Where each arm of a spraying drone enters the body, the canopy's skirt has an arch that leaves an open half ring over the tube. Something has to fill that gap against spray and dust. The tube is 30 mm across and the arch 39 mm, both on the arm's axis. The skirt stands 0.5 to 2.5 mm out from the body's face, and the tube is free for 30 mm from that face to the head of the first rivet that holds the arm's hinge. The canopy must lift off without disturbing the part. It carries no load but sees vibration, sun and crop chemicals. Six go on a machine, 6,000 a year.

EPDM withstands weather and water-based sprays, and it can hold itself on the tube by stretch. I press-mould it as a plain ring with a 29.2 mm bore, so on the 30 mm tube it is stretched by 2.7% and needs no glue or clip.

The outside is 38 mm as moulded and about 38.6 mm once stretched, which leaves some 0.2 mm all round inside the arch. That fills most of the opening and still lets the canopy lift off freely. A length of 10 mm spans the skirt with room to spare and gives the ring enough grip to stay square on the tube. The outer end is chamfered, and 24 shallow flutes run along the outside from 2 mm outside the body's face.

The part in CadQuery (millimetres):

```python
"""Root collar."""

import cadquery as cq

TUBE_D = 30
COLLAR_D, COLLAR_L = 38, 10
RUBBER_BORE = TUBE_D - 0.8  # rubber rings are stretched onto the tubes

collar = (
    cq.Workplane("XZ")
    .polyline([
        (RUBBER_BORE / 2, 0),
        (COLLAR_D / 2, 0),
        (COLLAR_D / 2 - 0.2, COLLAR_L - 2),
        (17, COLLAR_L),
        (RUBBER_BORE / 2, COLLAR_L),
    ])
    .close()
    .revolve(360, (0, 0, 0), (0, 1, 0))
)
grooves = (
    cq.Workplane("XY", origin=(0, 0, 2))
    .polarArray(COLLAR_D / 2 + 0.2, 7.5, 360, 24)
    .circle(1)
    .extrude(COLLAR_L - 2)
)

result = collar.cut(grooves)
```
